Two upright columns join the table of a 10 kN hand press to its head, which slides on them. Heights are from the table face.

- **Table:** 20 mm hole through 13 mm of iron, then a 38 mm recess for an M16 nut (14.8 mm high) and 3 mm washer. The bench is at -34 mm.
- **Head:** lowered on from above. At rest its underside sits on the column at 423 mm. There it has a 24 mm bore, 14 mm long; a lower 28 mm bore guides it from 271 to 311 mm. It slides up 16 mm in use.
- **Cap:** tapped M20, 35 mm deep. It screws home with its underside at 453 mm and stops the head.
- **Load:** 5 kN of pull per column, 23 kN after a violent pull on the grips, plus sideways push from the head.
- The column must be held from turning while its nut is tightened, without marking the sliding surfaces.
- Dusty indoor air; 4,000 needed a year.

Above the table the column steps down from 27.9 to 23.9 mm, then to M20, so the finished head can drop on from above. The step at 423 mm carries the head at rest. The next shoulder, at 453 mm, fixes the cap's height and so the 16 mm of lift.

A long, stepped round part is turned from bar. C45 is strong enough: the weakest section is the 13 mm thread relief at the foot, where 5,000 / 133 gives 38 MPa and 23,000 / 133 gives 173 MPa. The sliding surfaces are ground undersize by twice the chrome's thickness, then chromed against wear and rust, which leaves 0.1 mm of play in the head's bores.

At the foot, a 19.94 mm spigot locates the column in its hole. The nut pulls the wide shoulder down onto the table, which steadies the column against side push. The thread ends 33 mm down, 1 mm clear of the bench. A 10 mm hexagon socket in the top end holds the column during tightening, so nothing grips the chrome. Short lead-ins at foot and guide ease assembly.

A run-out groove, 2 mm wide and 0.3 mm deep, is cut into the guide where it meets the 423 mm step and into the spigot where it meets the wide shoulder. Wheel and tool leave a radius in a plain corner, and the bores clear the column by only 0.05 and 0.03 mm a side, so the head and the shoulder would ride on it instead of seating flat. The grooves' own corners are held to a radius of 0.2 mm, which ends below the surface of guide and spigot. The grooves leave 23.3 and 19.3 mm of steel, so the 13 mm thread relief is still the weakest section.

The model, in CadQuery:

```python
"""Column. Stands on the table at z = 0; the head rests on its step at z = 423."""

from math import cos, radians, tan
import cadquery as cq

EDGE = 0.5
SLIDE_PLAY = 0.1
RUN_PLAY = 0.06
PITCH = {4: 0.7, 6: 1, 8: 1.25, 10: 1.5, 12: 1.25, 16: 2, 20: 2.5}  # ISO 261, coarse but for M12
TABLE_Z = 34
COLUMN_D = 28
FOOT_D, FOOT_H, FOOT_THREAD, FOOT_THREAD_L = 20, 11.5, 16, 21.5
GUIDE_D, CAP_THREAD, CAP_THREAD_L, LEAD_IN = 24, 20, 30, 1.5
UNDERCUT_W, UNDERCUT_DEPTH = 2, 0.3  # run-out for wheel and tool; its corners have a radius of 0.2 at most
COLUMN_HEX = (10, 10.2, 10, 13)  # holds the column against its nut: flats, pilot, depth, pilot's depth
HEAD_Z = 457
POCKET_FLOOR = 14
LIFT = 16
SPRING_Z = HEAD_Z + POCKET_FLOOR
STOP_Z = SPRING_Z + LIFT


def turned(points):
    """A solid of revolution about z from (radius, z) corners."""
    return cq.Workplane("XZ").polyline(points).close().revolve(360, (0, 0, 0), (0, 1, 0))


def point(d):
    """The length of a 118 degree drill's point."""
    return d / 2 * tan(radians(31))


def drilled(d, depth):
    """The room of a blind hole, from z = 0 downward."""
    return turned([(0, -depth - point(d)), (d / 2, -depth), (d / 2, 0), (0, 0)])


def hex_socket(flats, pilot, depth, pilot_depth):
    """The room of a broached socket, from z = 0 downward."""
    return (
        cq.Workplane("XY")
        .polygon(6, flats / cos(radians(30)))
        .extrude(-depth)
        .union(drilled(pilot, pilot_depth))
    )


def stud(d, length, z, way):
    """Corners of a threaded end with relief and chamfer, from its shoulder at z along way, 1 or -1."""
    r, deep, relief = d / 2, 0.75 * PITCH[d], 2 * PITCH[d]
    corners = [(r - deep, 0), (r - deep, relief), (r, relief), (r, length - deep), (r - deep, length), (0, length)]
    return [(x, z + way * h) for x, h in corners][::way]


def column_outline():
    """The foot and the top that guides the crosshead have lead-ins, and undercuts at their shoulders."""
    r, foot, guide = (COLUMN_D - SLIDE_PLAY) / 2, (FOOT_D - RUN_PLAY) / 2, (GUIDE_D - SLIDE_PLAY) / 2
    step, top = HEAD_Z - TABLE_Z, STOP_Z - TABLE_Z
    foot_neck, guide_neck = foot - UNDERCUT_DEPTH, guide - UNDERCUT_DEPTH
    shaft = [(foot - EDGE, -FOOT_H), (foot, LEAD_IN - FOOT_H), (foot, -UNDERCUT_W), (foot_neck, -UNDERCUT_W), (foot_neck, 0), (r, 0), (r, step),
             (guide_neck, step), (guide_neck, step + UNDERCUT_W), (guide, step + UNDERCUT_W), (guide, top - LEAD_IN), (guide - EDGE, top)]
    return [*stud(FOOT_THREAD, FOOT_THREAD_L, -FOOT_H, -1), *shaft, *stud(CAP_THREAD, CAP_THREAD_L, top, 1)]


column = turned(column_outline()).cut(
    hex_socket(*COLUMN_HEX).translate((0, 0, STOP_Z - TABLE_Z + CAP_THREAD_L))
)

result = column
```
